Two upright straps carry the soft front panel of an exoskeleton's trunk harness and tie it to the chest belt's closing flap behind it.

Heights are from the middle of the harness:
- the chest belt covers −8 to +100 mm, the waist belt −100 to −10 mm;
- closing flaps of hook tape lie on both belts, and their outer face is curved to a radius of 206 mm;
- the panel is 135 mm high, centred at +9 mm, and about 190 mm wide; it lies on the straps.

The straps stand about 50 mm each side of the centre. They carry the panel's weight and a tug by hand, must follow the chest, and must open without tools when the harness is taken off. Needed: 200 a year.

Nothing here needs stiffness, so the strap is a plain rectangle of fabric webbing, 1.5 mm thick, cut flat and laid round the chest.

At 200 mm it runs from the waist belt's lower edge at −100 mm to the chest belt's upper edge at +100 mm, so it crosses both belts and shows past the panel above and below. It is about 35 mm wide, which leaves both straps well inside the panel's flanks.

It is sewn to the chest belt's flap behind and to the panel in front, so there are no holes. Its lower end lies loose on the waist belt's flap. The chest flap is sewn to its belt on one side of the opening and peels off the other by hand; straps and panel swing away with it, which then leaves the waist flap free to open. The corners are rounded 2 mm. Both straps are the same piece.

The part in CadQuery (millimetres):

```python
"""Panel strap."""

import math
import cadquery as cq

BELT_T = 4
FLAP_T = 2
WEBBING_T = 1.5
BELT_CROWN = (200, 26)

flat, turn, tail = 1.5, 3.5, 3.5
high = 200
corner = 2
inner = BELT_T + FLAP_T
outer = inner + WEBBING_T


def at(out, angle, along=0):
    """A point on the strap's run, seen from above."""
    a = math.radians(angle)
    r = BELT_CROWN[0] + out
    return (
        flat + r * math.sin(a) + along * math.cos(a),
        BELT_CROWN[0] - r * math.cos(a) + along * math.sin(a),
    )


half = (
    cq.Workplane("XY")
    .moveTo(0, -inner)
    .lineTo(flat, -inner)
    .threePointArc(at(inner, turn / 2), at(inner, turn))
    .lineTo(*at(inner, turn, tail))
    .lineTo(*at(outer, turn, tail))
    .lineTo(*at(outer, turn))
    .threePointArc(at(outer, turn / 2), (flat, -outer))
    .lineTo(0, -outer)
    .close()
    .extrude(high / 2, both=True)
    .faces(">Z or <Z")
    .edges(">X")
    .fillet(corner)
)

result = half.mirror("YZ", union=True)
```
